The lid of a small cold well also carries the bottle basket beneath it. This part is the lid's body, under a flat cover that is bonded on. Positions count from the mouth's centre, depths from the cover's underside.

- The mouth is 224 x 250 mm with 24 mm corners. The lid drops into it unguided.
- Four 10 mm rods at (±93, ±80) hang from the table above. Each ends in a head 16 mm across and 7 mm high, which lifts the lid from 5.6 mm depth and otherwise slides 50 mm further down. Allow 1.5 mm of sideways play.
- Directly under the cover each rod carries a loose disc, 20 x 1 mm, which must follow that play.
- The basket meets the underside at 29 mm, with M4 screws at (±84, ±50) that are undone for cleaning.
- Leave room for 25 mm of insulation.
- Load: 7 kg of bottles and about 2 kg of lid and basket.
- 10 a year.

This is a tray with pockets from both faces, wanted ten times a year, so I print it in PA12 powder without any tool. Outside it is 220 x 246 mm, 2 mm clear of the mouth all round, and a 1.5 mm chamfer leads it in. The floor is 3 mm and the walls 2.5 mm, which leaves 26 mm of depth for insulation.

At each rod stands a 30 mm boss with a 13 mm hole. A 23 mm pocket from below lets the head rise to its lifting height. A second pocket from above, 24.5 mm wide and 1.5 mm deep, holds the loose disc. Between them a 4.1 mm web carries the load. If only two diagonal rods bear the 88 N, each web sees 44 N over π × 16 × 4.1 = 206 mm² in shear, about 0.2 MPa.

Screws that are undone often would wear a thread in plastic. Four 14 mm bosses therefore take heat-set M4 inserts from below. Their holes are 5.6 mm wide, as common M4 inserts want. At 5 mm, 0.6 mm too tight, these would not start straight and would push up too much plastic. Round each hole 4.2 mm of boss remains.

The part in build123d (millimetres):

```python
"""Lid pan. z = 0 is its underside and z points up; the cover lies on it at z = 29."""

from build123d import *

SIDES = (1, -1)
CUT = Mode.SUBTRACT


def four(dx, dy, x=0, y=0):
    """The corners of a rectangle, dx and dy each way from (x, y)."""
    return [(x + i * dx, y + j * dy) for j in (-1, 1) for i in SIDES]


TOP_Z = 780
TOP_T = 10
PCB_T = 1.6
STANDOFF_L = 16
TOP_POCKET = 4
MASK_T = 10
INSERT_DEEP = 7.5
UNDER_TOP_Z = TOP_Z - TOP_T
DOT_Z = UNDER_TOP_Z + TOP_POCKET
LIGHT_BOARD_Z = DOT_Z - MASK_T - PCB_T
CARRIER_Z = LIGHT_BOARD_Z - STANDOFF_L
RIM_Z = 667
BEAM_T = 15
HEAD_Z = CARRIER_Z - BEAM_T
MOUTH_W = 224
MOUTH_D = 250
MOUTH_R = 24
HANGER_D, HANGER_L, HANGER_X = 10, 70, 93
HANGERS, BASKET_SCREWS = four(HANGER_X, 80), four(84, 50)  # from the mouth's middle
HANGER_PLAY = 1.5
HANGER_POCKET = 23
HANGER_BOSS = 30
SEAL_D = 20
SEAL_T = 1
SEAL_POCKET = SEAL_T + 0.5
PAN_Z, PAN_FLOOR, PAN_WALL = 638, 3, 2.5


def slab(width, depth, radius, z0, z1, centre=(0, 0), mode=Mode.ADD):
    with BuildSketch(Plane.XY.offset(z0)) as outline:
        with Locations(centre):
            RectangleRounded(width, depth, radius)
    extrude(outline.sketch, amount=z1 - z0, mode=mode)


def rounds(d, z0, z1, spots=((0, 0),), plane=Plane.XY, mode=Mode.ADD):
    with BuildSketch(plane.offset(z0)) as circles:
        with Locations(*spots):
            Circle(d / 2)
    extrude(circles.sketch, amount=z1 - z0, mode=mode)


def holes(d, z0, z1, spots=((0, 0),), plane=Plane.XY):
    rounds(d, z0, z1, spots, plane, CUT)


def bottom_edges(builder):
    return builder.faces().sort_by(Axis.Z)[0].outer_wire().edges()


height, less = RIM_Z - PAN_Z, 2 + PAN_WALL
with BuildPart() as pan:
    slab(MOUTH_W - 4, MOUTH_D - 4, MOUTH_R - 2, 0, height)
    chamfer(bottom_edges(pan), 1.5)  # leads the lid into the mouth
    slab(MOUTH_W - 2 * less, MOUTH_D - 2 * less, MOUTH_R - less, PAN_FLOOR, height, mode=CUT)
    rounds(HANGER_BOSS, PAN_FLOOR, height, HANGERS)
    rounds(14, PAN_FLOOR, 11, BASKET_SCREWS)
    holes(HANGER_D + 2 * HANGER_PLAY, 0, height, HANGERS)
    holes(HANGER_POCKET, 0, HEAD_Z - HANGER_L - PAN_Z, HANGERS)
    holes(SEAL_D + 3 * HANGER_PLAY, height - SEAL_POCKET, height, HANGERS)
    holes(5.6, 0, INSERT_DEEP, BASKET_SCREWS)  # for heat-set inserts M4

result = pan.part
```
